- Purpose: carry the clamps of a cross tube down into the sides of a thin plastic hull top.
- Datum: hull centre line at the joint between hull top and bottom, in the tube's plane.
- Inside of the hull top: half width 194 mm at the datum, 172 mm at the roof, which is 158 mm up; corner radius 28 mm.
- Two clamp backings lie against the roof, 70 mm either side of centre. Each is 26 mm wide and 20 mm deep, and runs fore and aft across this part.
- Cables up to 16 mm across pass fore and aft, 45 mm either side of centre and 85 mm up.
- Load: 2.6 kN downward, shared by the two backings.
- Damp, salty air; the hull is ASA.
- Needed: 12 a year.

The roof alone would sag under the clamps, so this piece stands under them as a bridge with its feet on the hull's sides. ASA sheet bonds to the ASA hull and moves with it in heat. A flat outline cut by water jet needs no tool; a laser would melt and char ASA this thick, and its fumes are harmful.

The sheet is 12 mm thick. Each backing presses with 1.3 kN on 26 × 12 mm, or about 4 MPa, which is low for ASA. Two notches, 27 mm wide, take the backings, so the top edge still reaches the roof for glue.

Below, an opening 124 mm wide rises to 103 mm above the datum and clears the cables. From its sides the lower edge slopes out to feet 6 mm above the hull joint, which keeps the legs deep beneath the loads. The outer edge follows the hull with 0.2 mm for glue.

Bending is the harder test. Each 1.3 kN acts about 107 mm in from the hull's side, which gives 139 N m. Between a notch's corner and the rounded corner of the opening the sheet is only 37 mm across, and alone it would see about 51 MPa there, with ASA yielding near 45 MPa. So the 0.5 mm on each side of a backing is filled with stiff epoxy paste, and the backings carry the compression across the notches. The strip between them, 55 mm deep, then sees the most, about 23 MPa. The paste is spread in the notches before this piece is pushed up over the backings, and any hollow is filled from both faces, since an open gap carries nothing.

The model, in build123d:

```python
"""Aft knee. x runs across the hull from its centre line and y up, with the hull joint at y = 500; z runs aft from the fore face, and the tube's plane is at z = 6."""

import math
from build123d import *

WALL = 4
BOND = 0.2
HULL_HALF = 200
STEM_HALF = 50
TRANSOM_HALF = 182
STEM = -2030
TRANSOM = 2100
KNUCKLE, SHEER, STEM_TOP, TOPSIDE_LEAN = 500, 662, 592, 8
KEEL_LINE, FOREFOOT, RUN = 110, 270, 320  # heights of the bottom: amidships, at the stem, over the pod
TUBE_XS = (-405, 1290)
BULKHEAD_XS = {"fore": -1400, "mid": -295, "aft": 1175}
CLAMP_YS = (-70, 70)
BACKING_W = 26
BACKING_T = 20
KNEE_T, KNEE_WAY, KNEE_WAY_Z = 12, 62, 603


def tan(degrees):
    return math.tan(math.radians(degrees))


def ease(x, x0, x1):
    """0 before x0, 1 past x1, and fair between."""
    t = min(max((x - x0) / (x1 - x0), 0), 1)
    return t ** 3 * (10 - 15 * t + 6 * t * t)


def rod(d, start, way, length):
    return Solid.make_cylinder(d / 2, length, Plane(start, z_dir=way))


def rounded_outline(corners):
    """A flat face through corners (u, v) or (u, v, radius)."""
    with BuildSketch() as outline:
        with BuildLine():
            Polyline(*[c[:2] for c in corners], close=True)
        make_face()
        for c in corners:
            if len(c) > 2:
                fillet(outline.vertices().sort_by_distance((*c[:2], 0))[0], c[2])
    face = outline.face()
    return face if face.normal_at().Z > 0 else -face


def half_breadth(x):
    bow, stern = max(-200 - x, 0) / (-200 - STEM), max(x - 700, 0) / (TRANSOM - 700)
    return HULL_HALF - (HULL_HALF - STEM_HALF) * bow ** 2.6 - (HULL_HALF - TRANSOM_HALF) * stern ** 2.6


def topside(x):
    """Height over the knuckle, lean and corner radius of the hull top."""
    height = SHEER - KNUCKLE - (SHEER - STEM_TOP) * (max(-1200 - x, 0) / (-1200 - STEM)) ** 2.6
    return height, tan(TOPSIDE_LEAN), 20 + 12 * ease(x, STEM, -1200)


def underside(x):
    """Depth under the knuckle, lean and bilge radius of the hull bottom."""
    rise = (FOREFOOT - KEEL_LINE) * (max(200 - x, 0) / (200 - STEM)) ** 2.6 + (RUN - KEEL_LINE) * ease(x, 550, 1600)
    fullness = (half_breadth(min(x, 0)) - STEM_HALF) / (HULL_HALF - STEM_HALF)
    return KNUCKLE - KEEL_LINE - rise, 0.07 + 0.14 * fullness + 0.08 * ease(x, 300, 1600), 22 + 60 * fullness - 22 * ease(x, 550, 1600)


def hull_lines(x, side, inset):
    """Half breadth, height, lean and corner radius above (1) or below (-1) the knuckle, inset from the skin."""
    lines = topside if side > 0 else underside
    height, lean, radius = lines(x)
    slope = lambda f: (f(x + 1) - f(x - 1)) / 2
    flare = slope(lambda u: half_breadth(u) - lines(u)[1] * height / 2)
    half = half_breadth(x) - inset * math.sqrt(1 + lean ** 2 + flare ** 2)
    height -= inset * math.hypot(1, slope(lambda u: lines(u)[0]))
    return half, height, lean, radius - inset


SIDES = (-1, 1)  # port, starboard


def bores(holes):
    cutters = []
    for h in holes:
        d, tip = h.get("ream", h["d"]), h["at"] + h["along"] * h["depth"]
        cutters.append(rod(d, h["at"], h["along"], h["depth"]))
        if h.get("tap_depth", h["depth"]) < h["depth"]:
            cutters.append(Solid.make_cone(d / 2, 0, 0.3 * d, Plane(tip, z_dir=h["along"])))
        if "countersink" in h:
            cutters.append(Solid.make_cone(h["countersink"] / 2 + 0.5, 0, h["countersink"] / 2 + 0.5, Plane(h["at"] - h["along"] * 0.5, z_dir=h["along"])))
        if "tap" in h:
            cutters.append(rod(h["tap"], h["at"], h["along"], h.get("tap_depth", h["depth"])))
    return cutters


def plate(outline, thickness, openings=(), holes=()):
    """A flat piece on z = 0, with round openings (x, y, d) and drilled holes."""
    with BuildPart() as flat:
        with BuildSketch():
            add(outline)
            for x, y, d in openings:
                with Locations((x, y)):
                    Circle(d / 2, mode=Mode.SUBTRACT)
        extrude(amount=thickness)
        if holes:
            add(bores(holes), mode=Mode.SUBTRACT)
    return flat.part


def both_sides(corners):
    return corners + [(-c[0], *c[1:]) for c in corners[::-1]]


def inside_lines(x, thickness, side):
    """The hull's inside at the tighter face of a plate that stands at x."""
    bond = BOND / 2 if x == BULKHEAD_XS["fore"] else BOND  # forward, the taper opens the glue line across the plate
    faces = [hull_lines(u, side, WALL + bond) for u in (x, x + thickness)]
    return min(f[0] for f in faces), min(f[1] for f in faces), max(f[2] for f in faces), max(f[3] for f in faces)


x = TUBE_XS[1]

half, up, lean, radius = inside_lines(x - KNEE_T / 2, KNEE_T, 1)
top, foot, seat = KNUCKLE + up, 6, SHEER - WALL - BACKING_T - BOND / 2
inner, outer = (CLAMP_YS[1] + u * (BACKING_W / 2 + 0.5) for u in SIDES)  # the 0.5 mm beside each backing is filled with stiff epoxy, to carry compression

result = plate(rounded_outline(both_sides([(KNEE_WAY, KNEE_WAY_Z, 20), (KNEE_WAY, KNEE_WAY_Z - 40, 30), (half - 40, KNUCKLE + foot, 10), (half - lean * foot, KNUCKLE + foot), (half - lean * up, top, radius), (outer, top), (outer, seat), (inner, seat), (inner, top)])), KNEE_T)
```
